A three-pole breaker needs a seat above a transformer's core, on an M8 stud that runs from front to back through the core and is already in place. From the stud's axis and the core's middle: the core's top is 25 mm up, terminals beside it rise to 37 mm, and the breaker's rail must clear both; it is held by two M4 screws 15 mm apart across the middle. In front, the seat is clamped against a nut face at 53.9 mm and earthed there; behind, it is clamped from 57 mm outward between insulating washers 22 mm across, round a 10 mm sleeve. The terminals end 25 mm to the left, clipping the breaker on presses with 50 N, and 600 are needed a year.

Stud ends front and back suggest a simple arch: one strip of 2 mm DC01, laser-cut, folded twice and zinc-plated so that it conducts at the front.

As the stud is already in place, both legs are forks open at the bottom, and the bridge drops on from above. The front fork is 9 mm wide for the bare stud. The rear one is 10.5 mm for the sleeve, because metal contact at both ends would close a ring through the core. The legs are 30 mm wide and reach 20 mm below the axis, so the 22 mm washers bear on both sides of the slot.

The top is 49 mm above the axis, 12 mm over the terminals. It spans about 113 mm, so 50 N in the middle gives 50 x 113 / 4 = 1,410 N·mm. Across the two 4.5 mm screw holes that is 101 MPa, below the 140 MPa at which DC01 may start to yield.

The model, in FreeCAD:

```python
"""Bridge."""

import FreeCAD as App
import Part
from FreeCAD import Vector

STACK = 80
CLAMP_T = 2
STUD_HOLE = 10.5
STUD_D = 8
WIDE_WASHER, WASHER, LOCK_WASHER, NUT = (STUD_HOLE, 22, 1.5), (8.4, 16, 1.6), (8.1, 14.8, 2), (STUD_D, 13, 6.8)
BRIDGE_W, BRIDGE_T, BRIDGE_UP, BRIDGE_DOWN, CLEARANCE_HOLE = 30, 2, 49, 20, 9
RAIL_SCREW_PITCH = 15
RAIL_HOLE = 4.5
WEB_Y = STACK / 2 + CLAMP_T
WASHER_Y = WEB_Y + WIDE_WASHER[2]
LOCK_Y = WASHER_Y + WASHER[2]
NUT_Y = LOCK_Y + LOCK_WASHER[2]
BRIDGE_Y = NUT_Y + NUT[2]
REAR_LEG_Y = BRIDGE_Y + WASHER[2] + WIDE_WASHER[2]


def bridge_profile():
    back, front, z = REAR_LEG_Y + BRIDGE_T / 2, -BRIDGE_Y - BRIDGE_T / 2, BRIDGE_UP - BRIDGE_T / 2
    return [(back, -BRIDGE_DOWN), (back, z), (front, z), (front, -BRIDGE_DOWN)]


def bent(profile, t, length, radius):
    """Sheet bent along x."""
    (back, bottom), (_, top), (front, _), _ = profile
    h = t / 2
    outline = [
        (back + h, bottom), (back + h, top + h), (front - h, top + h), (front - h, bottom),
        (front + h, bottom), (front + h, top - h), (back - h, top - h), (back - h, bottom),
    ]
    points = [Vector(-length / 2, y, z) for y, z in outline]
    sheet = Part.Face(Part.makePolygon(points + points[:1])).extrude(Vector(length, 0, 0))
    for z, r in ((top + h, radius + t), (top - h, radius)):
        bends = [e for e in sheet.Edges
                 if abs(e.CenterOfMass.x) < 1e-4 and abs(e.CenterOfMass.z - z) < 1e-4
                 and abs(e.BoundBox.XLength - length) < 1e-3]
        sheet = sheet.makeFillet(r, bends)
    return sheet


def folded(profile, t, length):
    """Bent with an inside radius of one thickness, and its free corners rounded."""
    sheet = bent(profile, t, length, t)
    bottom = profile[0][1]
    corners = [e for e in sheet.Edges
               if abs(abs(e.CenterOfMass.x) - length / 2) < 1e-4 and abs(e.CenterOfMass.z - bottom) < 1e-4]
    return sheet.makeFillet(t, corners)


bridge = folded(bridge_profile(), BRIDGE_T, BRIDGE_W)

for fork, reach in ((CLEARANCE_HOLE, -STACK), (STUD_HOLE, STACK)):  # the rear fork takes a sleeve
    r = fork / 2
    arc = Part.Arc(Vector(r, 0, 0), Vector(0, 0, r), Vector(-r, 0, 0)).toShape()
    sides = Part.makePolygon([
        Vector(-r, 0, 0), Vector(-r, 0, -2 * BRIDGE_DOWN), Vector(r, 0, -2 * BRIDGE_DOWN), Vector(r, 0, 0),
    ])
    slot = Part.Face(Part.Wire([arc] + sides.Edges))
    bridge = bridge.cut(slot.extrude(Vector(0, reach, 0)))

for x in (-RAIL_SCREW_PITCH / 2, RAIL_SCREW_PITCH / 2):
    bridge = bridge.cut(Part.makeCylinder(RAIL_HOLE / 2, 3 * BRIDGE_T, Vector(x, 0, BRIDGE_UP - 2 * BRIDGE_T)))

result = bridge
Part.show(result)
```
